Between the two 10 mm wide outer layers of a crawling robot's leg goes a middle layer that joins them and leaves room for a folding foot. With the hip axis as datum, an M4 screw turns in it there, an M4 terminal screw is clamped through it 13 mm below, and a band notch in the outer layers begins 10 mm above, where their outline reaches 7.4 mm forward. The foot's 3 mm core turns about a pivot 48 mm below the hip; its straight top edge lies 7.9 mm above that pivot, tilted 2.6° down to the rear in the working position, and it must fold by 45°, tail upward, and stop there. The wire pulls with 8.7 N at the terminal; 4 a year.

The foot's core moves in this layer's plane, so the layer has to be as thick as the core: 3 mm plywood, laser cut and glued between the outer layers, where the glue lines give the core its play. It follows their outline, and both of its ends are cut short.

At the top it ends level with the notch's lower edge, 10 mm above the hip, so the band's space stays open. At the bottom the end is a slope. Its front corner stands 8.8 mm above the foot's pivot, just clear of the core in the working position. Its rear corner is the fold stop. At 45° of fold the core's top edge is 42.4° from square, and it crosses the leg's rear edge 7.9 / cos 42.4° + 5 × tan 42.4° = 15.3 mm above the pivot, so I put the corner there.

The hip hole is reamed to 4.1 mm with a lead-in; the clamped terminal hole is 4.3 mm.

The part in build123d (millimetres):

```python
"""Leg spacer."""

from math import asin, cos, degrees, hypot, radians, tan
from build123d import *

PLY = 3
M4_CLEAR = 4.3
M4_PIVOT = 4.1
LEAD_IN = 0.3  # on the z = 0 face
LEG_WIDTH = 10
LEG_LENGTH = 48  # hip to ankle
WIRE_ARM = 13  # hip to terminal screw
LEG_TOP = 15.3
HEAD_FRONT, HEAD_REAR = -7.4, 0.4
BROW, THROAT, NAPE = 3, -3.8, 6  # heights at which the head's slopes end
NOTCH_LOW = 10
SPACER_CLEAR = 8.8  # the spacer's front corner above the ankle
SOCKET = 5.3  # radius of the foot's outer layers round the leg's end
FOOT_TOP = 7.9
STOP_BEVEL = 1.5
ANKLE_FOLD = 45


def place(point, z=0, angle=0):
    return Location((*point, z), (0, 0, angle))


def behind(point, z, angle=0):
    """The place of a piece that is turned over, with its own z pointing down."""
    return place(point, z, angle) * Rot(180, 0, 0)


TERMINAL = (0, -WIRE_ARM)
STOP = (-SOCKET, FOOT_TOP - STOP_BEVEL)
FOOT_SETTLE = degrees(asin(SOCKET / hypot(*STOP)) - asin(LEG_WIDTH / 2 / hypot(*STOP)))


def pivot_holes(points, diameter):
    """Reamed holes with a lead-in on the z = 0 face, in the part that is being built."""
    with Locations(*[behind(point, 0) for point in points]):
        CounterSinkHole(diameter / 2, diameter / 2 + LEAD_IN, counter_sink_angle=90)


half = LEG_WIDTH / 2
top_rear = half + (HEAD_REAR - half) * (NOTCH_LOW - NAPE) / (LEG_TOP - NAPE)
fold = radians(ANKLE_FOLD - FOOT_SETTLE)
fold_stop = FOOT_TOP / cos(fold) + half * tan(fold)  # the folded tail meets this corner
with BuildPart() as spacer:
    with BuildSketch():
        Polygon(
            (half, fold_stop - LEG_LENGTH), (half, NAPE), (top_rear, NOTCH_LOW), (HEAD_FRONT, NOTCH_LOW),
            (HEAD_FRONT, BROW), (-half, THROAT), (-half, SPACER_CLEAR - LEG_LENGTH), align=None,
        )
    extrude(amount=PLY)
    with Locations(TERMINAL):
        Hole(M4_CLEAR / 2)
    pivot_holes([(0, 0)], M4_PIVOT)

result = spacer.part
```
